A sprung pin sets the shin angle of an ankle trainer by dropping into one of a row of 4 mm holes in a 3 mm plate. It slides in a fixed barrel; count from the barrel's inner end. The plate begins 2.6 mm beyond that end and can float 0.6 mm either way. The 7 mm bore runs 14.5 mm outward to an end wall 2 mm thick with a 4 mm eye. A coil spring, 6.5 mm outside and 5.3 mm inside, fills the 10.5 mm next to that wall. A pull knob with an M3 × 0.5 thread, tapped 5.4 mm deep, rests on the wall's outer face. It can park the pin 4.4 mm out, and the pull must end soon after that. The side load is 330 N, or 660 N if this pin holds alone. 4,000 a year.

The nose works as a short cantilever. With 660 N on the plate at its furthest, 4.3 mm beyond the barrel, a nose of 3.8 mm sees 660 × 4.3 / 5.39 = 530 MPa. That calls for 42CrMo4 bought quenched and tempered. It is turned and then zinc-plated.

The nose is 5.8 mm long. If the plate floats inward, 2.6 mm of nose still lies in the hole. If it floats outward, the parked pin clears it by 0.6 mm.

A collar of 6.94 mm, 4 mm long, guides the pin right at the barrel's end, where the side load acts, and gives the spring its seat. Behind it a 5 mm shoulder lies inside the spring and meets the end wall after 4.8 mm, so the pull ends there and the spring is never crushed.

The stem of 3.94 mm runs in the eye. It ends in a step against which the knob is tightened, with a 4.5 mm long M3 end and a relief groove behind the thread.

The model, in CadQuery:

```python
"""Index pin, as it stands in a hole. Z points outward, to the knob; the barrel's inner end lies at z = -4, and the spring's seat at z = 0."""

import cadquery as cq

SHEET = 3
PLAY = 0.2
END_PLAY = 0.6
PIVOT_FLANGE = 3
CALF_GAP = PIVOT_FLANGE + END_PLAY
SPACER_LENGTH = CALF_GAP + SHEET + PLAY
PLUNGER_OUT = 12.5
PLUNGER_END = 2
PLUNGER_LIP = 1
PLUNGER_BORE = 7
PLUNGER_EYE = 4
PLUNGER_PLAY = 0.06
PIN_NOSE_D, PIN_NOSE, PIN_COLLAR, PIN_SHOULDER_D, PIN_TRAVEL = 3.8, SPACER_LENGTH - PLUNGER_LIP, 4, 5, 4.8
PIN_THREAD, PIN_THREAD_LENGTH, PIN_RELIEF_D, PIN_RELIEF = 3, 4.5, 2.3, 1.1
PIN_COLLAR_AT = -SHEET - PLUNGER_LIP


def turned(profile):
    """A round body about Z through the corners (radius, z)."""
    return cq.Workplane("XZ").polyline(profile).close().revolve(360, (0, 0, 0), (0, 1, 0))


nose, collar, stem, thread = PIN_NOSE_D / 2, (PLUNGER_BORE - PLUNGER_PLAY) / 2, (PLUNGER_EYE - PLUNGER_PLAY) / 2, PIN_THREAD / 2
tip, seat, shoulder = PIN_COLLAR_AT - PIN_NOSE, PIN_COLLAR_AT + PIN_COLLAR, PLUNGER_OUT - PLUNGER_END - PIN_TRAVEL
top = PLUNGER_OUT + PIN_THREAD_LENGTH

result = turned([(0, tip), (nose - 0.4, tip), (nose, tip + 0.4), (nose, PIN_COLLAR_AT), (collar, PIN_COLLAR_AT), (collar, seat - 0.3), (collar - 0.3, seat),
               (PIN_SHOULDER_D / 2, seat), (PIN_SHOULDER_D / 2, shoulder), (stem, shoulder), (stem, PLUNGER_OUT), (PIN_RELIEF_D / 2, PLUNGER_OUT),
               (PIN_RELIEF_D / 2, PLUNGER_OUT + PIN_RELIEF), (thread, PLUNGER_OUT + PIN_RELIEF), (thread, top - 0.4), (thread - 0.4, top), (0, top)])
```
